- Protects the four-core 1.5 mm² cable, 230 V, that runs from a light switch beside a door to the lamp above it, inside a generator room.
- Datum: the seat inside the switch's upper hub, on its axis. The hub faces up.
- The lamp's hub faces the switch's side. Its seat is 184 mm across and 1,432 mm up.
- Both hubs clamp a 25 mm outside diameter over a depth of 20 mm. Their axes lie 25 mm off the wall's lining, in one plane.
- Keep out of the doorway, whose top corner is 176 mm across and 1,360 mm up.
- The cable is drawn in after the conduit is fitted.
- Fitters brush past: allow a push of 200 N at mid-height. It shouldn't be pressed against the lining.
- Damp, warm air; vibration.
- Make 120 a year.

Two hubs at right angles in one plane need a tube with a single 90° bend. It is 25 × 1.5 mm steel tube, bent and then hot-dip galvanised, so that the damp air finds zinc inside as well as outside.

The bend has a 100 mm centreline radius, so the cable is drawn round a gentle curve. It leaves 84 mm straight before the lamp, of which the hub takes 20. The upper leg passes about 60 mm above the doorway.

The two hubs are its only supports. Taken as a simple span of 1,432 mm, the tube gives 7.6 mm under a 200 N push (I = 7,680 mm⁴), and its side stands 12.5 mm off the lining. It therefore doesn't touch, and needs no clip on the wall. The stress is 71.6 N·m / 614 mm³, about 117 MPa, so it springs back.

CAD program (build123d, mm):

```python
"""Switch conduit."""

from itertools import accumulate
from build123d import *

LENGTH = 5800
END = LENGTH / 2
CORNER_W, NARROW_W, WIDE_W, JAMB_W = 460, 305, 610, 152.5
DOOR_W, DOOR_H, SILL_H = 915, 2135, 60
HEAD_Z = SILL_H + DOOR_H
BAYS = [("Corner", CORNER_W), ("Narrow", NARROW_W), ("Switch", NARROW_W), ("Latch", JAMB_W), ("Door", DOOR_W), ("Hinge", JAMB_W),
        ("Narrow", NARROW_W), ("Wide", WIDE_W), ("Switch", NARROW_W), ("Latch", JAMB_W), ("Door", DOOR_W), ("Hinge", JAMB_W),
        ("Narrow", NARROW_W), ("Narrow", NARROW_W), ("Corner", CORNER_W)]
FAR_BAYS = [("Corner", CORNER_W), *[("Wide", WIDE_W)] * 8, ("Corner", CORNER_W)]
WALLS = NEAR_WALL, FAR_WALL = [[(kind, x + w / 2, w) for (kind, w), x in zip(row, accumulate((w for _, w in row), initial=-END))] for row in (BAYS, FAR_BAYS)]
DOOR_X = [x for kind, x, _ in NEAR_WALL if kind == "Door"]
EDGE = 24  # screws and rivets from a panel's edge
LINER_END = 100  # rivets from a liner's top and bottom
SWITCH_Z = (820, 680)
CONDUIT = (25, 1.5)
CONDUIT_R = 100
HUB_DEPTH = 20
LAMP = (940, 100)
LAMP_Z = HEAD_Z + LINER_END
LAMP_HUB_Z = 28
SWITCH_H = 210
CUT = Mode.SUBTRACT


def piped(points, d, radius, bore=0):
    """A pipe or hose through points, with bends of that radius."""
    with BuildLine() as path:
        FilletPolyline(*points, radius=radius)
    with BuildSketch(Plane(points[0], z_dir=Vector(points[1]) - Vector(points[0]))) as sketch:
        Circle(d / 2)
        if bore:
            Circle(bore / 2, mode=CUT)
    sweep(sketch.sketch, path.wire())


SWITCH_X = [x + w / 2 - EDGE for kind, x, w in NEAR_WALL if kind == "Switch"]
SWITCH_TOP, SWITCH_FOOT = (sum(SWITCH_Z) / 2 + side * (SWITCH_H / 2 - HUB_DEPTH) for side in (1, -1))
LAMP_END = LAMP[0] / 2 - HUB_DEPTH
SWITCH_CONDUIT = [(0, 0, 0), *((x, 0, LAMP_Z - LAMP_HUB_Z - SWITCH_TOP) for x in (0, DOOR_X[0] - LAMP_END - SWITCH_X[0]))]
size = CONDUIT
points = SWITCH_CONDUIT
radius = CONDUIT_R

with BuildPart() as pipe:
    piped(points, size[0], radius, size[0] - 2 * size[1])

result = pipe.part
```
